A row of battery cells has bare live poles, straps and in one case a fuse on top, within x ±86 and y −336.5 to 332.5 of the row's middle, and needs a cover that keeps a slipping steel lid of about 2 kg off them. It can rest on four posts with M3 threads at x 0, y ±75.9 and ±227.7, and at x ±87 to ±88 on the edges of insulating side sheets 0.1 lower. Screw tips in the case leave 196 of width; on the lower of the two rows, two copper bars rise through its level, one in front at x −6 to 23, y −337 to −333, the other at the rear at x −72.5 to −50.5, y 324.5 to 329.5. A screw head also stands in front of that row's cover, at x −47 and up to y −339.1. On the upper row no bar rises so high, but a bare strap 22 below the cover runs back to y 332.5 at x −71.5 to −51.5, and nuts in the lid's rear flange, which hangs 18.5 below its sheet, come down past the cover at x 0 and ±70, from y 332.75 on. Technicians take it off for service, and 600 are made a year.

The cover must insulate, stay flat and bear a dropped lid, yet it may be thin because it is held up along the middle and both sides. One millimetre of G10 does that, and a router cuts it from sheet without a tool.

At 180 wide it overlaps the side sheets by 2 mm and stays 8 mm inside the screw tips. It runs from y −337 to 330.5.

On the lower row two notches, 40 wide, let the copper bars through: one in front at x 6, 8.5 deep, and one at the rear at x −61.5, 8 deep. The tightest gap round the bars is 2 mm, in front of the rear one. Corners have the router's radius of 2.2. Four 3.4 holes fit the posts, so four small screws free it.

The front edge clears the screw head by 2 mm, and the rear edge clears the lid's nuts by as much. If the cover ran back to y 332.5, as far as the straps reach, it would clear those nuts by only 0.25, and the lid could catch on it. If it ran forward to −338.5, it would clear the screw head by only 0.6.

On the upper row the rear notch would let no bar through, and would leave the last 10 mm of a bare live strap open to a dropped tool. The upper row's cover is therefore cut without that notch, with UPPER set to true in the model; only the strap's last 2 mm then reach past the edge. The lid can't touch them: when it lies on the cover, its flange ends 17.5 below the cover's underside, and the strap is 22 below.

The model, in OpenSCAD:

```openscad
// Roof liner. Covers a tier's poles, straps and fuse. It lies on four posts and over the side sheets, and bears a lid that slips. Origin: over the row's middle.

$fn = 96;

UPPER = false;  // true for the upper tier's liner, which has no notch for the riser

CLEAR_3 = 3.4;  // ISO 273 clearance hole
CELL_T = 71.7;
POLE_X = 61.5;
CELLS = 8;  // a tier
LINER = 1;
SEPARATOR = 0.5;
FOAM_SQUEEZED = 3.7;
CELL_PITCH = CELL_T + SEPARATOR + FOAM_SQUEEZED;
SHIMS = 2;  // at each end, as thick as a liner
STACK = (CELLS - 1) * CELL_PITCH + CELL_T + 2 * (1 + SHIMS) * LINER;
STACK_REAR = 684;
STACK_Y = STACK_REAR - STACK / 2;
CELL_DY = [for (k = [0 : CELLS - 1]) (k - (CELLS - 1) / 2) * CELL_PITCH];
ROUTED_CORNER = 2.2;
POSTS = [for (k = [0 : 2 : CELLS - 1]) [0, CELL_DY[k] + CELL_PITCH / 2]];
ROOF_W = 180;
ROOF_Y = [42.5, 710];  // 2 clear of a screw head in front, and of the lid's nuts behind
ROOF_NOTCH_W = 40;
ROOF_NOTCHES_DEEP = [8.5, 8];
ROOF_NOTCHES_X = [6, -POLE_X];  // for the negative bridge in front, and the riser behind

ends = [for (y = ROOF_Y) y - STACK_Y];

module round_corners(r) {
    offset(r = r) offset(delta = -r)  // outer corners
        offset(r = -r) offset(delta = r)  // inner corners
            children();
}

module outline() {
    difference() {
        translate([-ROOF_W / 2, ends[0]])
            square([ROOF_W, ends[1] - ends[0]]);
        for (i = UPPER ? [0] : [0, 1])
            translate([ROOF_NOTCHES_X[i], ends[i]])
                square([ROOF_NOTCH_W, 2 * ROOF_NOTCHES_DEEP[i]], center = true);
    }
}

linear_extrude(height = LINER)
    difference() {
        round_corners(ROUTED_CORNER) outline();
        for (p = POSTS)
            translate(p) circle(d = CLEAR_3);
    }
```
